Four of these hold the upper deck of an indoor robot above its lower frame. Only one robot is built, so we need four.

Each stands between two horizontal flanges whose facing surfaces are 129.5 mm apart. It also lies against the upright webs of both frames, which are in one plane and 3 mm thick. From the web's inner face the lower flange offers 17 mm of depth.

One M3 screw comes through each web from outside, 7 mm above the lower flange and 8 mm below the upper one. The inner side is hard to reach once the decks are full.

The robot weighs 9.1 kg and may be picked up by its upper frame, so allow 22 N of pull on each. It must not turn about its screws' axes when the deck is pushed.

With the inner side out of reach, the post has to hold the thread itself. A 14 mm square aluminium bar fits the 17 mm flange and lies flat against the web.

An M3 x 12 screw passes the 3 mm web and engages 9 mm of thread, three times its diameter. That is ample for 22 N. The holes are tapped right through, so the tap runs out freely and chips don't collect.

Sawn square to 129.5 mm, the post fills the gap between the flanges. Its ends bear on them and resist turning, which one screw at each end wouldn't do alone.

The holes lie 7 mm from the bottom and 8 mm from the top, so the post has a right way up. It is sawn, drilled and tapped in a jig, then tumbled. Each post weighs about 68 g.

CAD program (build123d, mm):

```python
"""Post."""

from build123d import *

M3 = 3
DECK_L = 400
DECK_T = 1.5
DECK_Z = 230
RAIL_T = 3
LOWER_Z = 93
UPPER_Z = DECK_Z - DECK_T
FLOOR_Z, CEILING_Z = LOWER_Z + RAIL_T, UPPER_Z - RAIL_T
POST = 14
POST_SCREW_Z = (103, 217.5)
BOTTOM = (Align.CENTER, Align.CENTER, Align.MIN)


def drilled(d, spots, plane=Plane.XY):
    """Circles for through holes."""
    with BuildSketch(plane) as circles:
        with Locations(*spots):
            Circle(d / 2)
    return circles.sketch


THROUGH = dict(amount=DECK_L, both=True, mode=Mode.SUBTRACT)

with BuildPart() as part:
    Box(POST, POST, CEILING_Z - FLOOR_Z, align=BOTTOM)
    extrude(drilled(M3, [(0, z - FLOOR_Z) for z in POST_SCREW_Z], Plane.XZ), **THROUGH)

result = part.part
```
